- Connects a servo horn to a gripper finger, so that turning the horn opens and shuts the finger.
- Datum: the servo axis. With the hand shut, the horn's pin is at 12.5 mm radius, 6° below the x axis; the finger's pin is at (36, 0).
- Both pins are 5 mm brass bushes with 8 mm flanges. Horn and finger faces are level, with 4.6 mm between face and flange.
- A fixed 6 mm post at (18.4, -10.4) stands beside the link, at the same height.
- Load: 112 N of compression while the robot hangs.
- The mechanism should be visible. Dry, indoors, eight a year.

The two pin positions fix the length: from (12.43, -1.31) to (36, 0) is 23.6 mm.

I cut the link by laser from clear 4 mm acrylic, which leaves 0.6 mm of side play under the flange. The ends are round and the width is 11 mm. That gives 2.95 mm of wall beside each hole and still passes the fixed post with 1 mm to spare; 13 mm would touch it.

At the holes, 112 N over 5.9 × 4 mm is under 5 N/mm², and the bearing pressure on the bush is 5.6 N/mm². Acrylic carries both.

The laser leaves a slightly tapered hole, so both are drilled in a jig to 5.1 mm. That gives 0.1 mm of running play and repeats the centre distance, on which the shut position depends.

The part in FreeCAD (millimetres):

```python
"""Link. The origin is the horn's pin, not the servo axis; x runs to the finger's pin, and the face toward the horn is at z = 0."""

import FreeCAD as App
import Part
from FreeCAD import Vector

THIN = 4
TAIL_X = 36
HORN_R = 12.5
PAST_CENTRE = 6
LINK_W = 11
LINK_HOLE = 5.1
LINK_WAY = Vector(TAIL_X, 0, 0) - App.Rotation(Vector(0, 0, 1), -PAST_CENTRE).multVec(Vector(HORN_R, 0, 0))  # from the horn's pin to the finger's
LINK_L = LINK_WAY.Length

r = LINK_W / 2
outline = Part.Wire([
    Part.LineSegment(Vector(0, -r, 0), Vector(LINK_L, -r, 0)).toShape(),
    Part.Arc(Vector(LINK_L, -r, 0), Vector(LINK_L + r, 0, 0), Vector(LINK_L, r, 0)).toShape(),
    Part.LineSegment(Vector(LINK_L, r, 0), Vector(0, r, 0)).toShape(),
    Part.Arc(Vector(0, r, 0), Vector(-r, 0, 0), Vector(0, -r, 0)).toShape(),
])
link = Part.Face(outline).extrude(Vector(0, 0, THIN))
for x in (0, LINK_L):
    link = link.cut(Part.makeCylinder(LINK_HOLE / 2, THIN, Vector(x, 0, 0)))

result = link
Part.show(result)
```
